- Joins a door leaf to one of the links that move it, as a pivot that can be taken out from above.
- Datum: the link's top face.
- Link: 4 mm thick, with an M4 thread right through. There are 3 mm of free space under it.
- Leaf: brings a plain bush of 6 mm bore that stands on the link and ends 4 mm above it, where it is 8 mm thick outside. It must turn freely and must not lift off.
- Free height above the link: 15 mm while the leaf swings, at least 40 mm once it stands open.
- Load: up to 100 N across the pin when somebody pulls at a shut door.
- It turns through less than a quarter turn, dry, indoors.
- Sixteen per robot make 48,000 a year.

At 48,000 a year this is a cold-headed part: head, shoulder and socket are formed in three blows, the thread is rolled, and zinc covers it all. C10C flows well and is strong enough.

The shoulder is 5.94 mm thick, which leaves 0.06 mm in the bush, and 4.3 mm long, so the bush keeps 0.3 mm of end play when the screw is tight. The shoulder seats on the link, so tightening never clamps the joint.

The head is 10 mm wide and laps the bush by 1 mm all round, which keeps the leaf on. It is only 2.5 mm high, with a 3 mm hexagon socket. The whole pin is 11.8 mm long and needs 15.8 mm above the link to clear the bush, so the leaf is opened before the pin is taken out.

The M4 thread is 5 mm long and ends 1 mm below the link. A relief of 2.9 mm under the shoulder lets it seat flat. Even if this neck took all the bending, 100 N at 3.1 mm from its lower end would give about 130 MPa.

The model, in CadQuery:

```python
"""Link pin. Its shoulder stands on the link."""

import math

import cadquery as cq

PIN_D = 6
PIN_PLAY = 0.06
EYE_L = 4
PIN_GRIP, PIN_RIM, PIN_HEAD_H, PIN_SOCKET, PIN_THREAD, PIN_NECK = EYE_L + 0.3, 2, 2.5, (3, 2), (4, 5), (2.9, 1.1)

shoulder = PIN_D
grip = PIN_GRIP

r, rim, (d, length), (neck, neck_l) = (shoulder - PIN_PLAY) / 2, shoulder / 2 + PIN_RIM, PIN_THREAD, PIN_NECK
pin = (
    cq.Workplane("XZ")
    .polyline([(0, -length), (d / 2, -length), (d / 2, -neck_l), (neck / 2, -neck_l), (neck / 2, 0), (r, 0), (r, grip), (rim, grip),
               (rim, grip + PIN_HEAD_H), (0, grip + PIN_HEAD_H)])
    .close()
    .revolve(360, (0, 0), (0, 1))
)
socket = (
    cq.Workplane("XY", origin=(0, 0, grip + PIN_HEAD_H))
    .polygon(6, PIN_SOCKET[0] / math.cos(math.pi / 6))
    .extrude(-PIN_SOCKET[1])
)

result = pin.cut(socket)
```
